- Closes one end of a bulldozer blade, so that the current can't wash the spoil out sideways.
- Datum: pivot of a swinging apron in front of the blade; x aft, z up.
- The apron's side lies in nearly the same plane. It has a round hub of 165 mm radius on the pivot. When shut, its rear edge runs through (−53, −170), (−158, −802), (−60, −1,000) and (−145, −1,121).
- It is fixed to the blade's end plate, whose rear edge is at x = 260. In front it stands free by up to about 270 mm.
- Load: wet spoil at up to 20 kPa; scraping and stones at the foot.
- 8 a year.

The front edge has to match the apron, so that is where the shape starts. It follows the apron's rear edge 8 mm behind it, and 13 mm at the foot, which shuts the gap to most gravel and still lets welded parts miss each other. Round the pivot the plate is cut to 171 mm radius, 6 mm clear of the turning hub.

The spoil hardly loads it: 20 kPa on 270 mm of free plate gives about 7 MPa in 25 mm. Stones and wear decide the thickness. S355 can be built up or patched by welding on site.

At the back it passes the end plate by 12 mm, which leaves a ledge for the fillet weld. The foot rises from the cutting edge toward the back, so only its front end scrapes. There is also a 30 mm hole near the top.

CAD program (build123d, mm):

```python
"""Blade side, drawn flat: x runs aft, y up, z through the plate. The apron's pivot is at (-3300, 1130), not at the origin."""

import math
from build123d import *

T25 = 25.4
LUG_REACH = 105
ARM_PIN = (-2935, 275)
BLADE_BACK = ARM_PIN[0] - LUG_REACH
APRON_PIVOT = (-3300, 1130)
HUB_R = 165
HUB_ROOM = 2 * HUB_R + 12
BLADE_SEAM = [(-3345, 960), (-3450, 328), (-3352, 130), (-3438, 0)]


def outline(*corners):
    """A face through its corners (x, y); a third number rounds that corner."""
    runs = []
    for before, here, after in zip(corners[-1:] + corners[:-1], corners, corners[1:] + corners[:1]):
        p = Vector(*here[:2])
        if len(here) < 3 or not here[2]:
            runs.append([p])
            continue
        u, v = (Vector(*before[:2]) - p).normalized(), (Vector(*after[:2]) - p).normalized()
        half = math.acos(u.dot(v)) / 2
        leg = here[2] / math.tan(half)
        runs.append([p + u * leg, p + (u + v).normalized() * (here[2] / math.sin(half) - here[2]), p + v * leg])
    edges = []
    for run, following in zip(runs, runs[1:] + runs[:1]):
        if len(run) == 3:
            edges.append(Edge.make_three_point_arc(*run))
        if (run[-1] - following[0]).length > 1e-6:
            edges.append(Edge.make_line(run[-1], following[0]))
    face = Face(Wire(edges))
    return face if face.normal_at().Z > 0 else -face


def plate(t, shape, holes=None, windows=()):
    """A flat plate on z = 0; holes are {diameter: places}."""
    with BuildPart() as flat:
        with BuildSketch():
            add(shape)
            for window in windows:
                add(window, mode=Mode.SUBTRACT)
            for d, spots in (holes or {}).items():
                with Locations(*spots):
                    Circle(d / 2, mode=Mode.SUBTRACT)
        extrude(amount=t, dir=(0, 0, 1))
    return flat.part


shape = outline(*BLADE_SEAM, (-3350, 0), (BLADE_BACK + 12, 120), (BLADE_BACK + 12, 1115), (-3110, 1245, 30), (-3200, 1245), APRON_PIVOT)

result = plate(T25, shape, {HUB_ROOM: [APRON_PIVOT], 30: [(-3090, 1135)]})
```
